A palletizing robot stands on a welded box column, 300 mm square outside with 8 mm walls, and this part spreads its load on to a concrete floor. The column is welded on at the centre. Four M10 anchors stand in the floor on a 600 mm square about the same centre, and the whole footprint may cover 850 mm square. In a crash the column brings down an overturning moment of about 10 kN m for a few hundredths of a second; normal work stays below half of that. The hall is dry, and people walk past the edges. We build 300 robots a year, with one of these in each.

The anchors hold the plate down while the column's wall lifts it 150 mm further in, so this is a bending job. Tipping about one edge, two anchors share 10 kN m over a lever of 675 mm: 7.4 kN each, ignoring the robot's weight. Over the full 750 mm width a 12 mm plate has a section modulus of 18,000 mm³, which gives 2 × 7,400 × 150 / 18,000 = 123 MPa. On the tipping side the same force at the plate's edge, 225 mm out from the wall, gives 185 MPa. S235 carries that and welds without preparation.

The plate is 750 mm square, which leaves 75 mm from each anchor to the edge. It is cut by laser, and the holes are drilled at 12 mm, so each anchor may stand 1 mm off its place. The corners are rounded to 40 mm and the top edge has a 0.5 mm chamfer, because shoes and hands meet them.

The part in build123d (millimetres):

```python
"""Floor plate."""

import math
from typing import NamedTuple
from build123d import *

PITCH = {3: 0.5, 4: 0.7, 5: 0.8, 6: 1, 8: 1.25, 10: 1.5, 12: 1.75, 14: 2}  # ISO 261 coarse threads
POINT = 140


class Holes(NamedTuple):
    """Like holes that enter a face against its normal."""
    face: Plane
    spots: list
    d: float
    depth: float
    kind: str = "through"  # or blind, tapped, tapped through, reamed, reamed through, countersunk
    sink: tuple = ()  # a counterbore or spot face above the face: diameter, height
    fine: float = 0  # the pitch, if it isn't coarse
    point: float = POINT

    @property
    def pitch(self):
        return self.fine or PITCH[self.d]

    @property
    def head(self):
        """The diameter of the countersink, for ISO 10642."""
        return 2.24 * int(self.d)

    def places(self, above=0):
        return [self.face.location * Pos(x, y, above) for x, y in self.spots]

    def threads(self):
        ends = [(top.position, (top * Pos(0, 0, -self.depth)).position) for top in self.places()]
        return [{"male": False, "d": self.d, "pitch": self.pitch, "from": tuple(a), "to": tuple(b)} for a, b in ends]


def corners_of(width, length):
    return [(-width / 2, -length / 2), (width / 2, -length / 2), (width / 2, length / 2), (-width / 2, length / 2)]


def above(z, x=0, y=0):
    """A face that looks toward +Z."""
    return Plane((x, y, z), (1, 0, 0), (0, 0, 1))


FLOOR_PLATE, FLOOR_CORNER, PLATE_T = 750, 40, 12
PLATE_EDGE = 0.5  # chamfer on the open edges of plates and walls
ANCHOR_HOLES = Holes(above(PLATE_T), corners_of(600, 600), 12, PLATE_T)


def outline(points, plane=Plane.XY):
    """A sketch through corners (u, v); a third number rounds that corner."""
    flat = [p[:2] for p in points]
    clockwise = sum((b[0] - a[0]) * (b[1] + a[1]) for a, b in zip(flat, flat[1:] + flat[:1])) > 0
    with BuildSketch(plane) as sketch:
        Polygon(*(flat[::-1] if clockwise else flat), align=None)
        for u, v, radius in [p for p in points if len(p) == 3]:
            fillet(sketch.vertices().sort_by_distance((u, v, 0))[0], radius)
    return sketch.sketch


def turned(profile, plane=Plane.XY):
    """A solid of revolution about the plane's normal, from corners (radius, height)."""
    with BuildPart() as solid:
        revolve(outline(profile, Plane.XZ), Axis.Z)
    return solid.part.moved(plane.location)


def rounded_box(plane, width, length, radius):
    with BuildSketch(plane) as sketch:
        RectangleRounded(width, length, radius)
    return sketch.sketch


def drill(*sets):
    """Cuts sets of holes from the piece that is being built."""
    tools = []
    for holes in sets:
        r, top = holes.d / 2, [(0, 1), (holes.d / 2, 1)]
        if holes.sink:
            top = [(0, holes.sink[1] + 1), (holes.sink[0] / 2, holes.sink[1] + 1), (holes.sink[0] / 2, 0), (r, 0)]
        if holes.kind == "countersunk":
            head = holes.head / 2
            top = [(0, 1), (head, 1), (head, 0), (r, r - head)]
        if holes.kind in ("tapped", "reamed", "blind"):
            core, extra = (r - holes.pitch / 2, 2 * holes.pitch) if holes.kind == "tapped" else (r - 0.1, 1) if holes.kind == "reamed" else (r, 0)
            end = [(r, -holes.depth), (core, -holes.depth)] * bool(extra) + [(core, -holes.depth - extra), (0, -holes.depth - extra - core / math.tan(math.radians(holes.point / 2)))]
        else:
            end = [(r, -holes.depth - 1), (0, -holes.depth - 1)]
        tool = turned(top + end)
        tools += [tool.moved(place) for place in holes.places()]
    add(tools, mode=Mode.SUBTRACT)


with BuildPart() as plate:
    extrude(rounded_box(Plane.XY, FLOOR_PLATE, FLOOR_PLATE, FLOOR_CORNER), PLATE_T)
    chamfer(plate.edges().group_by(Axis.Z)[-1], PLATE_EDGE)
    drill(ANCHOR_HOLES)

result = plate.part
```
